- Toothed bar on a gripper's piston. With a pinion and a second bar it keeps two jaws moving equally.
- Datum: the piston's middle, on its axis.
- Seat: a flat 13.375 mm from the axis, between shoulders at −35 and +38.5 mm; a hard coating then shortens this seat by 0.03 mm. A lip covers the first 2.5 mm at the −35 end, 2.2 mm above the flat. Two M2.5 threads at +35.7 mm, 3 mm either side of the middle; screw heads 2.5 mm high.
- Pinion: module 1.25, 16 teeth, 20 degrees, shift 0.3, 13 mm wide, axis 27.5 mm from the piston's axis. It passes from −20 to +20 mm, and at −20 a pinion tooth points straight at the bar. It is slid into mesh sideways, from the −Z side, where X runs along the piston's axis and +Y points to the pinion.
- Worst tooth load: 1,280 N, when one finger touches first.
- Greased, in a dry space. 1,000 a year.

The teeth see 1,280 N on a small module, so the bar is 42CrMo4: milled from flat stock, toothed, hardened on the teeth, then ground on the back and to length. Grinding the back sets the mesh, because the seat's distance is given.

The body is 12 mm wide and 5 mm thick, with 15 gaps, enough for the pinion's travel and its neighbouring teeth. The ends butt against the shoulders with 0.07 mm of play before the piston's coating. Tooth force therefore goes into an end face of 2.1 × 12 mm at about 51 MPa, and the small screws only hold the bar down.

Both ends are thinned to 2.1 mm. One slips under the 2.2 mm lip. On the other the screw heads end below the tooth tips. The tooth ends on the entry side have a 0.45 mm chamfer, so that the pinion slides in.

The part in build123d (millimetres):

```python
"""Rack."""

from math import pi, radians, tan
from build123d import *

FLAT_POINT = 180
HARD_COAT = 0.03  # hard anodising: half grows outward, so a bore or slot closes by this much
STROKE = 40
TRACK_Y = 27.5
SMALL_CLEAR_D = 2.9
MODULE = 1.25
TEETH = 16
SHIFT = 0.3
PRESSURE_ANGLE = 20
PITCH_R, TOOTH_PITCH = MODULE * TEETH / 2, pi * MODULE
RACK_FROM, RACK_TO, RACK_W, RACK_T, RACK_PLAY = -35, 38.5, 12, 5, 0.04 + HARD_COAT
TOE_TO, TAIL_FROM, TAIL_T = -32, 32.5, 2.1  # the toe lies under a lip of the piston, the tail is screwed
RACK_LINE = TRACK_Y - PITCH_R - SHIFT * MODULE
RACK_BACK = RACK_LINE + MODULE - RACK_T
RACK_GAPS = [k * TOOTH_PITCH - STROKE / 2 for k in range(-2, 13)]
RACK_ROOT = RACK_LINE - 1.25 * MODULE
GAP_NARROW, GAP_WIDE = (TOOTH_PITCH / 4 + rise * MODULE * tan(radians(PRESSURE_ANGLE)) for rise in (-1.25, 1))  # half a gap's width
RACK_SCREWS = [(35.7, -3), (35.7, 3)]
RACK_LEAD = 0.45


def point_length(d, angle):
    """Length of a drill's cone."""
    return d / 2 * tan(radians(90 - angle / 2))


def holes(mouths, along, *steps, point=FLAT_POINT, lead=0.0):
    """Cuts a stepped hole at each mouth. A step is (diameter, depth from the mouth)."""
    first = steps[0][0] / 2
    outline, start = [(0, 0)] + [(first + lead, 0)] * bool(lead), lead
    for d, depth in steps:
        outline += [(d / 2, start), (d / 2, depth)]
        start = depth
    outline.append((0, start + point_length(steps[-1][0], point)))
    with BuildPart(mode=Mode.PRIVATE) as tool:
        with BuildSketch(Plane.XZ):
            Polygon(*outline, align=None)
        revolve(axis=Axis.Z)
    with Locations(*[Plane(mouth, z_dir=along).location for mouth in mouths]):
        add(tool.part, mode=Mode.SUBTRACT)


left, right, tail, top = RACK_FROM + RACK_PLAY / 2, RACK_TO - RACK_PLAY / 2, RACK_BACK + TAIL_T, RACK_BACK + RACK_T
with BuildPart() as rack:
    with BuildSketch():
        Polygon((left, RACK_BACK), (right, RACK_BACK), (right, tail), (TAIL_FROM, tail), (TAIL_FROM, top),
                (TOE_TO, top), (TOE_TO, tail), (left, tail), align=None)
        with Locations(*[(x, 0) for x in RACK_GAPS]):
            Polygon((-GAP_NARROW, RACK_ROOT), (GAP_NARROW, RACK_ROOT), (GAP_WIDE, top), (-GAP_WIDE, top), align=None, mode=Mode.SUBTRACT)
    extrude(amount=RACK_W / 2, both=True)
    entry = rack.faces().sort_by(Axis.Z)[0].edges().filter_by_position(Axis.Y, RACK_ROOT - 0.01, top + 0.01)
    chamfer(entry.filter_by_position(Axis.X, TOE_TO + 0.01, TAIL_FROM - 0.01), RACK_LEAD)
    holes([(x, RACK_BACK, z) for x, z in RACK_SCREWS], (0, 1, 0), (SMALL_CLEAR_D, RACK_T))

result = rack.part
```
